- Lengthwise wall on the right of a delivery robot's steel chassis; it ties floor to top plate and holds electrical units. One per robot, 200 a year.
- Datum: floor under the chassis centre; y rearward, z up; x is the distance out from the centreline.
- Upright's room: x 98 (battery tray) to 104 (wheel arm's bush); y −320 to 318 (hatch).
- Floor plate top at z 75. Caster bridges fill z 75 to 99 beyond y ±190.
- Top plate underside at z 199; M5 screws at x 142, y ±185 and ±215. Spacer screw heads, 14 across, at x 120, y ±200.
- Wheel arm's shaft: 25 diameter, at y −165, z 98. Its bump stop: outside, y 5 to 45, from z 147 up.
- The arm's spring pushes up with 420 N at x 118.5, y −80, through an M5 adjusting screw.
- Motor and brake leads pass at y −68 to −2, up to z 148. Cable bushes for 30 holes sit at y ±186, z 159.
- M3 units: y −301, −209, −120 and 244, each at z 130 and 188. The one at −120 and a sensor shelf (y −288 and −262, z 116) stand inside and have threads.

This wall has to join two plates and also take a spring's push beside it. One piece of 3 mm S235 with its top edge folded outward does both. The upright stands at x 100 to 103, and the flange reaches x 160 under the top plate.

The spring's M5 screw runs in a thread in the flange, 15.5 from the wall. That is 420 × 15.5 = 6.5 N m. Spread over about 36 of the bend it gives 120 MPa, against 235 MPa yield.

The lower corners are cut away so the wall sits over the caster bridges. A notch 66 wide, with 8 mm corners, opens from the bottom edge for the moving leads. The shaft hole is 25.3, so the shaft slides through before welding.

Units outside the wall screw into M3 threads. The shelf and the unit inside carry their own threads, so their holes are 3.4 clearance. The flange has 15 mm holes over the spacer screw heads. Its two 10 mm holes, at x 133.5, y 109.5 and 172.5, are for a screwdriver to reach the loudspeaker on the robot's left. This side has no loudspeaker, but the left wall is a mirror image, so one flat blank with these holes serves both.

The model, in FreeCAD:

```python
"""Right wall."""

import FreeCAD as App
import Part
from FreeCAD import Vector

SIDES = (1, -1)  # left (+x), right (-x)
DOWN = (0, 0, -1)
CLEAR = {3: 3.4, 4: 4.5, 5: 5.5, 6: 6.6, 8: 9}  # ISO 273 clearance holes
LENGTH = 680
SKIRT_LOW = 72
SHELL_TOP = 205
COVER = 3
SEAM = 0.5
PLATE = 3
FLOOR_TOP = SKIRT_LOW + PLATE
ARM_WELL_Y = (-43, 33)
BRIDGE_W = 132
WALL_X, WALL_HALF_L, WALL_FLANGE_X, DRIVER_HOLE, WALL_NOTCH_TOP = 100, 318, 160, 10, 148
TOP_PLATE_Z = SHELL_TOP - COVER - PLATE
TOP_SCREWS = [(s * 142, y) for s in SIDES for y in (-215, -185, 185, 215)]
WALL_BOARD_Y, WALL_BOARD_Z, WALL_BOARD_HOLES = 255, 159, (92, 58)
RELAY_Y, RELEASE_Y = 244, -120  # contactor and safety relay stand outside the walls, the brake release inside
GROMMET_Y, GROMMET_Z, GROMMET_D = 186, WALL_BOARD_Z, 30
SPACER_X = 120
SPACER_Y = 200
CASTER_Y = 256
CASTER_H = 96
BRIDGE_TOP = CASTER_H + PLATE
AXLE_Y = -35
ARM_X = 118.5
PIVOT_Y = -130
PIVOT_Z = 98
SHAFT_D = 25
SPRING_Y = -45
LIDAR_Y = -275
SHELF_SCREW_Z = 116
SHELF_SCREW_PITCH = 26
SPEAKER_AT = (165, 141)


def grid(across, along, x=0, y=0):
    return [(x + s * across / 2, y + e * along / 2) for s in SIDES for e in SIDES]


def holes(points, d, depth, way=DOWN):
    """Cylinders that start at the points and run along way."""
    return [Part.makeCylinder(d / 2, depth, Vector(*p), Vector(*way)) for p in points]


def block(xs, ys, zs):
    return Part.makeBox(abs(xs[1] - xs[0]), abs(ys[1] - ys[0]), abs(zs[1] - zs[0]), Vector(min(xs), min(ys), min(zs)))


def round_along_y(shape, x, z, r):
    """Rounds the edge that runs along y at x and z."""
    edges = [
        e for e in shape.Edges
        if e.BoundBox.YLength > 1 and abs(e.CenterOfMass.x - x) < 1e-3 and abs(e.CenterOfMass.z - z) < 1e-3
    ]
    return shape.makeFillet(r, edges)


SPACERS = grid(2 * SPACER_X, 2 * SPACER_Y)
SPEAKER_FRAME_PITCH = 63  # between the screw holes, both ways
SPEAKER_SCREWS = grid(SPEAKER_FRAME_PITCH, SPEAKER_FRAME_PITCH, *SPEAKER_AT)
SPRINGS = [(s * ARM_X, AXLE_Y + SPRING_Y) for s in SIDES]
SHELF_SCREW_Y = [LIDAR_Y + e * SHELF_SCREW_PITCH / 2 for e in SIDES]


def unit_screws(y):
    return [(y, WALL_BOARD_Z + e * WALL_BOARD_HOLES[1] / 2) for e in SIDES]


def make_left_wall():
    """Its origin is on the floor."""
    x, step = WALL_X, CASTER_Y - BRIDGE_W / 2 - SEAM
    cross = (1, 0, 0)

    section = [
        (WALL_FLANGE_X, TOP_PLATE_Z),
        (x, TOP_PLATE_Z),
        (x, FLOOR_TOP),
        (x + PLATE, FLOOR_TOP),
        (x + PLATE, TOP_PLATE_Z - PLATE),
        (WALL_FLANGE_X, TOP_PLATE_Z - PLATE),
    ]
    corners = [Vector(u, -WALL_HALF_L, v) for u, v in section]
    wall = Part.Face(Part.makePolygon(corners + corners[:1])).extrude(Vector(0, 2 * WALL_HALF_L, 0))
    wall = round_along_y(wall, x, TOP_PLATE_Z, 2 * PLATE)
    wall = round_along_y(wall, x + PLATE, TOP_PLATE_Z - PLATE, PLATE)

    notch_h = WALL_NOTCH_TOP - FLOOR_TOP
    notch = block(
        (x, x + PLATE),
        (AXLE_Y - ARM_WELL_Y[1], AXLE_Y + ARM_WELL_Y[1]),
        (FLOOR_TOP - notch_h, WALL_NOTCH_TOP),
    )
    notch = notch.makeFillet(8, [e for e in notch.Edges if e.BoundBox.XLength > PLATE / 2])

    cuts = [notch]  # for the leads of motor and brake
    cuts += holes([(x, AXLE_Y + PIVOT_Y, PIVOT_Z)], SHAFT_D + 0.3, PLATE, cross)
    cuts += holes([(x, y, z) for y, z in grid(*WALL_BOARD_HOLES, -WALL_BOARD_Y, WALL_BOARD_Z) + unit_screws(RELAY_Y)], 3, PLATE, cross)
    cuts += holes([(x, y, SHELF_SCREW_Z) for y in SHELF_SCREW_Y] + [(x, y, z) for y, z in unit_screws(RELEASE_Y)], CLEAR[3], PLATE, cross)
    for e in SIDES:
        cuts.append(block((x, x + PLATE), (e * step, e * LENGTH), (0, BRIDGE_TOP)))
        cuts += holes([(x, e * GROMMET_Y, GROMMET_Z)], GROMMET_D, PLATE, cross)
    for spots, d in ((TOP_SCREWS, CLEAR[5]), (SPACERS, 15), (SPEAKER_SCREWS, DRIVER_HOLE), (SPRINGS, 5)):
        cuts += holes([(u, v, TOP_PLATE_Z) for u, v in spots if 0 < u < WALL_FLANGE_X], d, PLATE)
    return wall.cut(cuts).removeSplitter()


result = make_left_wall().mirror(Vector(0, 0, 0), Vector(1, 0, 0))
Part.show(result)
```
